Two air ports open into a round recess at the front of a spray gun, and their air must stay apart. Datum: the recess floor on the nozzle's axis. The recess is 28 mm wide. Seen by the user, the centre port lies 6 mm right and 9 mm up, the horn port 7.5 mm left and 9 mm up; both are 4 mm. A locating hole, 2.5 mm wide and 3 mm deep, lies 11.5 mm below the axis.

The nozzle's 12 mm thread passes through the middle, and its 19 mm flange stops with its back 4.2 mm ahead of the floor. Its air holes lie within a 15.6 mm circle and need the centre air. Horn air must pass forward outside the flange. The pressures can differ by up to 8 bar, and traces of thinner get in. Quantity: 50,000 a year.

One ring can do both jobs if each port gets its own slot. The ring is 27.8 mm outside, 16.4 mm inside and 3.8 mm thick. A channel 2 mm deep in its back leads the centre port inward to the nozzle's holes. A slot right through, open at the rim, lets the horn air pass forward.

The flange would leave 0.4 mm over the ring, so a pointed bead, 0.55 mm high on a 17.8 mm circle, fills it. The flange crushes the bead's tip by 0.15 mm, which seals the two airs apart and clamps the ring without a separate gasket.

Acetal suits this: it is stiff, gives at a thin tip and stands thinner. It is injection moulded, with slight taper on rim and bore. A 0.5 mm flat on the rim keeps the gate's stub clear of the recess. A 2.4 mm peg sets the angle.

The part in CadQuery (millimetres):

```python
"""Distribution ring. Leads one port inward to the nozzle's holes and lets the other by to the horns.

The origin is on the axis in the ring's front face, 3.8 mm ahead of the recess floor; z runs back toward the floor, x down and y to the user's right.
The pairs marked (y, z) are the gun's: to the user's right, and up. RECESS_FLOOR and TIP_X count backward along the axis from a point 3.8 mm behind the floor.
"""

from math import atan2, degrees, radians, tan
import cadquery as cq

DRAFT = 1.5
RECESS_D = 28
RECESS_FLOOR = -3.8
PORT_D, CENTRE_PORT, HORN_PORT, PEG = 4, (6, 9), (-7.5, 9), (0, -11.5)  # (y, z)
TIP_X = -18
FLANGE_BACK = 10
GATE_FLAT = 0.5  # on the ring's rim, so that the gate's vestige clears the recess
BAFFLE_D, BAFFLE_BORE, BAFFLE_THICK, BAFFLE_SLOT, PEG_D = RECESS_D - 0.2, 16.4, 3.8, 2, 2.5
BEAD_D, BEAD_WIDTH, BEAD_CRUSH = 17.8, 0.6, 0.15  # the nozzle's flange crushes the tip of this bead before its tail seats, and so clamps the ring
BEAD_HEIGHT = RECESS_FLOOR - BAFFLE_THICK - TIP_X - FLANGE_BACK + BEAD_CRUSH


def turned(profile):
    """A solid of revolution about z."""
    points = [(0, profile[0][1]), *[(d / 2, z) for d, z in profile], (0, profile[-1][1])]
    return cq.Workplane("XZ").polyline(points).close().revolve(360, (0, 0, 0), (0, 1, 0))


PEG_DEPTH = 3


def gate_flat(d, thick):
    """What a moulded ring's rim gives up on +x, with draft."""
    x = d / 2 - GATE_FLAT
    return (
        cq.Workplane("XZ")
        .polyline([(x, 0), (d, 0), (d, thick), (x - thick * tan(radians(DRAFT)), thick)])
        .close()
        .extrude(d, both=True)
    )


bead = (
    cq.Workplane("XZ")
    .polyline([((BEAD_D - BEAD_WIDTH) / 2, 0), (BEAD_D / 2, -BEAD_HEIGHT), ((BEAD_D + BEAD_WIDTH) / 2, 0)])
    .close()
    .revolve(360, (0, 0, 0), (0, 1, 0))
)

ring = (
    turned([(BAFFLE_D, 0), (BAFFLE_D - 0.1, BAFFLE_THICK)])
    .cut(gate_flat(BAFFLE_D, BAFFLE_THICK))
    .cut(turned([(BAFFLE_BORE, 0), (BAFFLE_BORE + 0.1, BAFFLE_THICK)]))
    .union(bead)
)

for (y, z), start, end, floor in ((CENTRE_PORT, 5, 12.7, BAFFLE_THICK - BAFFLE_SLOT), (HORN_PORT, 10.5, 18, 0)):
    slot = (
        cq.Workplane("XY", origin=(0, 0, floor))
        .center((start + end) / 2, 0)
        .slot2D(end - start, PORT_D + 0.6)
        .extrude(BAFFLE_THICK)
        .rotate((0, 0, 0), (0, 0, 1), degrees(atan2(y, -z)))
    )
    ring = ring.cut(slot)

peg = turned([(PEG_D - 0.1, 0), (PEG_D - 0.2, PEG_DEPTH - 1)]).translate((-PEG[1], PEG[0], BAFFLE_THICK))

result = ring.union(peg)
```
